Needed 120 times a year, this bar carries a self-adhesive safety edge, 812 mm long and 30 mm high, across the end of an outdoor cargo robot. From the bar's middle as datum, two upright bracket tabs touch its back between 84 and 142 mm to either side, each with a 6.6 mm hole at 116 mm, reached only from behind. The edge needs a flat, unbroken front apart from its 4 mm lead, which leaves at the middle and goes straight back to the robot, and the bar must take a push of 500 N at any point, its ends included.

A push at the end is the worst case: 500 N x 264 mm beyond the tab gives 132 N m.

A 30 x 20 x 3 mm box tube in 6061-T6, its corners rounded to 3.5 mm, has a section modulus of about 1,360 mm³, so this is 97 MPa, and at most 130 at the fixing holes, which leave about 1,010 mm³, against a yield near 240. Its 30 mm face matches the edge. It is ordinary stock, so it is only sawn, drilled and anodised.

Through bolts would break the front face, and nobody can hold a nut inside a tube. The back therefore has two 9 mm holes, countersunk for flush M6 rivet nuts, so that the bar lies flat on the tabs. In the middle a 14 mm hole in front and an 8 mm hole behind pass the lead and its grommet.

The tube is cut to 804 mm, which leaves 4 mm at each end for a closing plug.

The model, in FreeCAD:

```python
"""Bumper bar."""

import FreeCAD as App
import Part
from FreeCAD import Vector

X, Y = Vector(1, 0, 0), Vector(0, 1, 0)
SIDES = (-1, 1)
BUMPER_L = 812
BAR_T = 20
BAR_H = 30
PLUG_HEAD = 4
BUMPER_WALL = 3
BAR_SCREW_Y = 116
RIVET_NUT = (9, 11.5, 6.5, 13)


def drill(shape, places, d, depth=12):
    """Holes that reach depth to either side of each place."""
    for place in places:
        shape = shape.cut(Part.makeCylinder(d / 2, 2 * depth, place - X * depth, X))
    return shape


SMALL_LEAD_D = 8
BAR_HOLES, BAR_LEAD = [Y * (s * BAR_SCREW_Y) for s in SIDES], Vector(0, 0, 0)  # for the rivet nuts, and for the safety edge's cable
EDGE_LEAD, EDGE_LEAD_D = Vector(BAR_T, 0, 0), 14


def rounded_bar(width, height, length, radius):
    """A bar along y, centred in the tube, with its long edges rounded."""
    corner = Vector((BAR_T - width) / 2, -length / 2, -height / 2)
    box = Part.makeBox(width, length, height, corner)
    return box.makeFillet(radius, [e for e in box.Edges if abs(e.Length - length) < 1e-6])


def carrier_bar(length, wall):
    """A box tube between two plugs; its rear face is x = 0."""
    tube_l = length - 2 * PLUG_HEAD
    outside = rounded_bar(BAR_T, BAR_H, tube_l, wall + 0.5)
    inside = rounded_bar(BAR_T - 2 * wall, BAR_H - 2 * wall, tube_l, 0.5)
    bar = outside.cut(inside)
    bar = drill(bar, [BAR_LEAD], SMALL_LEAD_D, wall + 1)
    return drill(bar, [EDGE_LEAD], EDGE_LEAD_D, wall + 1)


def make_bumper_bar():
    bar = carrier_bar(BUMPER_L, BUMPER_WALL)
    hole_r, sink_r = RIVET_NUT[0] / 2, RIVET_NUT[1] / 2
    for place in BAR_HOLES:
        bar = bar.cut(Part.makeCylinder(hole_r, BUMPER_WALL + 1, place, X))
        # a 90 degree countersink is as deep as it is wider than the hole
        bar = bar.cut(Part.makeCone(sink_r, hole_r, sink_r - hole_r, place, X))
    return bar.removeSplitter()


result = make_bumper_bar()
Part.show(result)
```
